- Link between elbow and wrist of a small servo arm; it must be light. 100 a year.
- Datum: elbow axis along y, y left, x toward the wrist, mm.
- Elbow: the upper arm's head, 27 wide and 18 in radius, turns between y ±13.5 through 180°.
- Left: standard servo, case 40.4 x 20 with its middle at x 10.1, ears seated at y 26, holes 49.5 x 10. Its 21 mm horn sits in the head and goes in from the left.
- Right: bearing 8 x 22 x 7, pressed, outer face at y -26.
- Wrist axis at x 137. The wrist's fork leaves y -11 to 8, and 14.5 ahead of the axis.
- Wrist drive from the left: servo horn with a 7.2 hub and an arm 13 x 4.4, face at y 4, held by a central M2 screw. From the right: a 7.8 pin, 9.5 deep, with an M2 cross screw.
- Elbow torque 0.36 N m steady, 1.08 at stall.

Strength is not the problem. Even at stall, the beam's thinnest part, 12 mm between its recesses and 26 mm high, sees 1.08 N m / (12 x 26² / 6) = 0.8 MPa if counted solid. The neighbours set the shape.

A fork with a 28.4 mm slot straddles the upper arm's head with 0.7 mm a side. Its cheeks are 11.8 mm thick, enough for the bearing with a shoulder behind it, and for the servo's screws. A round widening of the servo's window lets the horn in.

Beyond the fork the link narrows to an 18 mm beam, which leaves 0.5 mm a side in the wrist's fork. From elbow to wrist the link tapers from 36 to 24 mm in height, and recesses 3 mm deep save weight.

It is printed in PLA. The whole link is tilted by 2.5° so that its back lies flat on the bed, and the layers run along it. The bearing seat is reamed to 21.93 mm, a 0.07 mm press, with a groove for the reamer to run out.

The part in FreeCAD (millimetres):

```python
"""Forearm. Built on the brief's axes, then tilted about the elbow's, so that the wrist stands 6 mm higher and the back is level, on top.
It is turned over to print, with its back on the bed."""

import math
import FreeCAD as App
import Part
from FreeCAD import Vector

SIDES = (-1, 1)  # right, left
M3_PILOT = 2.5
M2_CLEAR = 2.4
M2_HEAD_ROOM = 5
HORN_PLAY, WINDOW_PLAY, RUN_GAP = 0.15, 0.25, 0.3
LEAD_IN, EASE = 0.5, 0.3  # chamfers at bores and at windows
BEARING_GRIP = 0.07
SEAT_RELIEF = (22.6, 1)
BEARING_D = 22
BEARING_W = 7
BEARING_SHOULDER = 19
BIG_L = 40.4
BIG_W = 20
BIG_EARS = 54.5
EAR_T = 2.5
BIG_AXIS = 10.1
BIG_MID = BIG_AXIS - BIG_L / 2
BIG_HOLES = [(BIG_MID + a * 49.5 / 2, b * 5) for a in SIDES for b in SIDES]
HORN_D = 21
HORN_CAP = 1.2
MICRO_UP = 6.8
MICRO_COLLAR_H = 4
MICRO_SPLINE_H = 3
MICRO_TOP = MICRO_UP + MICRO_COLLAR_H + MICRO_SPLINE_H + HORN_CAP
ARM_HORN_HUB = 7.2
ARM_HORN_W = 4.4
HORN_WEB = 3
WRIST_HORN_L = 13
HEAD_R = 18
RECESS_BLEND = 0.8  # round the floors of the recessed flanks
FOREARM_L, TIP_R, FORK_HALF, FORK_SLOT, FORK_L, BEAM_X, FOREARM_EDGE = 137, 12, 26, 14.2, 28, 58.5, 5
BEAM_RIGHT, BEAM_LEFT = -10.5, 7.5
SLOT_END, SLOT_NOSE = 29.7, (23.5, 7)
BEAM_POCKET, BEAM_POCKET_RIM, BEAM_POCKET_DEPTH = (60.5, 118), 1.2, 3
FOREARM_TAPER = math.degrees(math.atan((HEAD_R - TIP_R) / FOREARM_L))
WRIST_PIN_D = 8
WRIST_PIN_IN, CROSS_SCREW_AT, CROSS_SCREW_SEAT = 9.5, 3.5, 6  # the screw's distance from the pin's end and axis
WRIST_LEFT = 16.5


def pos(x, y, z):
    return App.Placement(Vector(x, y, z), App.Rotation())


def turn(axis, angle):
    return App.Placement(Vector(0, 0, 0), App.Rotation(axis, angle))


def facing(origin, z_dir, x_dir):
    z_dir, x_dir = Vector(*z_dir), Vector(*x_dir)
    return App.Placement(Vector(*origin), App.Rotation(x_dir, z_dir.cross(x_dir), z_dir, "ZXY"))


def placed(shape, place):
    return shape.transformed(place.toMatrix())


def polygon(points):
    return Part.makePolygon(points + points[:1])


def rounded_polygon(points, radius):
    """A closed wire through the points, with its corners rounded."""
    corners = []
    for i, p in enumerate(points):
        u = (points[i - 1] - p).normalize()
        v = (points[(i + 1) % len(points)] - p).normalize()
        half = u.getAngle(v) / 2
        run = radius / math.tan(half)
        middle = p + (u + v).normalize() * (radius / math.sin(half) - radius)
        corners.append((p + u * run, middle, p + v * run))
    edges = []
    for i, (start, middle, end) in enumerate(corners):
        edges.append(Part.Arc(start, middle, end).toShape())
        edges.append(Part.LineSegment(end, corners[(i + 1) % len(corners)][0]).toShape())
    return Part.Wire(edges)


def bevelled_section(right, left, half, edge):
    return [(right + edge, -half), (left - edge, -half), (left, edge - half), (left, half - edge),
            (left - edge, half), (right + edge, half), (right, half - edge), (right, edge - half)]


def drill_at(places, diameter, depth, lead_in=0):
    """Tools for holes from each place along its -z."""
    tools = []
    for place in places:
        tools.append(placed(Part.makeCylinder(diameter / 2, depth, Vector(0, 0, -depth)), place))
        if lead_in:
            cone = Part.makeCone(diameter / 2, diameter / 2 + lead_in, lead_in, Vector(0, 0, -lead_in))
            tools.append(placed(cone, place))
    return tools


FLIP = turn(Vector(1, 0, 0), 180)
ELBOW_SERVO = facing((0, FORK_HALF + EAR_T, 0), (0, -1, 0), (-1, 0, 0))
ELBOW_SEAT = facing((0, -FORK_HALF, 0), (0, -1, 0), (1, 0, 0))
PITCH_SERVO = facing((0, WRIST_LEFT + EAR_T, 0), (0, -1, 0), (-1, 0, 0))
WRIST_PIN_END = pos(FOREARM_L, BEAM_RIGHT + WRIST_PIN_IN, 0) * turn(Vector(0, 1, 0), FOREARM_TAPER) * turn(Vector(1, 0, 0), 90)
CROSS_SCREW = facing((0, -CROSS_SCREW_SEAT, CROSS_SCREW_AT), (0, -1, 0), (1, 0, 0))
PITCH_HORN = pos(FOREARM_L, 0, 0) * PITCH_SERVO


def on_ears(servo, holes, z=EAR_T):
    return [servo * pos(x, y, z) * FLIP for x, y in holes]


def servo_seat(servo, length, width, mid, depth, holes, pilot, pilot_depth):
    """Window and pilot holes for a servo whose ears lie with their upper face on the piece."""
    x, z = length / 2 + WINDOW_PLAY, width / 2 + WINDOW_PLAY
    window = Part.makeBox(2 * x, 2 * z, depth + 1, Vector(-x, -z, 0))
    lead_in = Part.makeWedge(-x - EASE, 0, -z - EASE, -z, -x, x + EASE, EASE, z + EASE, z, x)
    return [
        placed(window, servo * pos(mid, 0, EAR_T - 1)),
        placed(lead_in, servo * pos(mid, 0, EAR_T) * turn(Vector(1, 0, 0), 90)),
    ] + drill_at(on_ears(servo, holes), pilot, pilot_depth)


def bearing_seat(seat, depth):
    """Seat of the 8 x 22 x 7 polymer roller bearing, with a groove at its shoulder into which the reamer runs out."""
    return (drill_at([seat], BEARING_D - BEARING_GRIP, depth, LEAD_IN)
            + drill_at([seat * pos(0, 0, SEAT_RELIEF[1] - depth)], *SEAT_RELIEF))


def arm_horn_seat(horn, reach, arm=WRIST_HORN_L):
    """Keyed pocket for an arm horn, and the way for its screw, which clamps a web of the link."""
    width = ARM_HORN_W + 2 * HORN_PLAY
    tools = [
        Part.makeCylinder(ARM_HORN_HUB / 2 + HORN_PLAY, 5, Vector(0, 0, -5)),
        Part.makeBox(arm + HORN_PLAY, width, 5, Vector(0, -width / 2, -5)),
        Part.makeCylinder(M2_CLEAR / 2, HORN_WEB),
        Part.makeCylinder(M2_HEAD_ROOM / 2, reach, Vector(0, 0, HORN_WEB)),
    ]
    return [placed(tool, horn * pos(0, 0, MICRO_TOP)) for tool in tools]


def forearm_half(x):
    return HEAD_R - (HEAD_R - TIP_R) * x / FOREARM_L


stations = [(0, -FORK_HALF, FORK_HALF), (FORK_L, -FORK_HALF, FORK_HALF), (BEAM_X, BEAM_RIGHT, BEAM_LEFT), (FOREARM_L, BEAM_RIGHT, BEAM_LEFT)]
sections = []
for x, right, left in stations:
    section = bevelled_section(right, left, forearm_half(x), FOREARM_EDGE)
    sections.append(polygon([Vector(x, y, z) for y, z in section]))
arm = Part.makeLoft(sections, True, True)

for (x, right, left), way in ((stations[0], -1), (stations[-1], 1)):  # round ends
    upper = [(left, 0)] + bevelled_section(right, left, forearm_half(x), FOREARM_EDGE)[3:7] + [(right, 0)]
    profile = Part.Face(polygon([Vector(x, y, z) for y, z in upper]))
    arm = arm.fuse(profile.revolve(Vector(x, 0, 0), Vector(0, way, 0), 180))

pad = Part.makeBox(BIG_EARS + 2, BIG_W, 9, Vector(-(BIG_EARS + 2) / 2, -BIG_W / 2, 0))  # pad under the servo's ears
arm = arm.fuse(placed(pad, ELBOW_SERVO * pos(BIG_MID, 0, EAR_T))).removeSplitter()

upper = [SLOT_NOSE, (SLOT_END, forearm_half(SLOT_END)), (SLOT_END, 2 * HEAD_R), (-2 * HEAD_R, 2 * HEAD_R)]
outline = upper + [(x, -z) for x, z in reversed(upper)]
slot = Part.Face(polygon([Vector(x, -FORK_SLOT, z) for x, z in outline]))
cuts = [slot.extrude(Vector(0, 2 * FORK_SLOT, 0))]

for y, way in ((BEAM_RIGHT, -1), (BEAM_LEFT, 1)):  # recessed flanks
    outlines = []
    for depth in (0, BEAM_POCKET_DEPTH):
        upper = [(x, forearm_half(x) - FOREARM_EDGE - BEAM_POCKET_RIM - depth) for x in (BEAM_POCKET[1] - depth, BEAM_POCKET[0] + depth)]
        outline = upper + [(x, -z) for x, z in reversed(upper)]
        outlines.append(rounded_polygon([Vector(x, y - way * depth, z) for x, z in outline], 1.2))
    recess = Part.makeLoft(outlines, True, True)
    floor = y - way * BEAM_POCKET_DEPTH
    cuts.append(recess.makeFillet(RECESS_BLEND, [e for e in recess.Edges if abs(e.CenterOfMass.y - floor) < 0.001]))

cuts += servo_seat(ELBOW_SERVO, BIG_L, BIG_W, BIG_MID, FORK_HALF - FORK_SLOT, BIG_HOLES, M3_PILOT, 9.5)
cuts += drill_at(on_ears(ELBOW_SERVO, [(0, 0)]), HORN_D + 2 * RUN_GAP, FORK_HALF - FORK_SLOT)  # way in for the horn
cuts += bearing_seat(ELBOW_SEAT, BEARING_W)
cuts += drill_at([ELBOW_SEAT], BEARING_SHOULDER, FORK_HALF - FORK_SLOT)
cuts += arm_horn_seat(PITCH_HORN, BEAM_LEFT - BEAM_RIGHT)
cuts += drill_at([WRIST_PIN_END * pos(0, 0, WRIST_PIN_IN)], WRIST_PIN_D, WRIST_PIN_IN, LEAD_IN)
cuts += drill_at([WRIST_PIN_END * CROSS_SCREW], M2_CLEAR, CROSS_SCREW_SEAT)
cuts += drill_at([WRIST_PIN_END * CROSS_SCREW * FLIP], M2_HEAD_ROOM, TIP_R)
for tool in cuts:
    arm = arm.cut(tool)
arm = arm.removeSplitter()

result = placed(arm, turn(Vector(0, 1, 0), -FOREARM_TAPER))
Part.show(result)
```
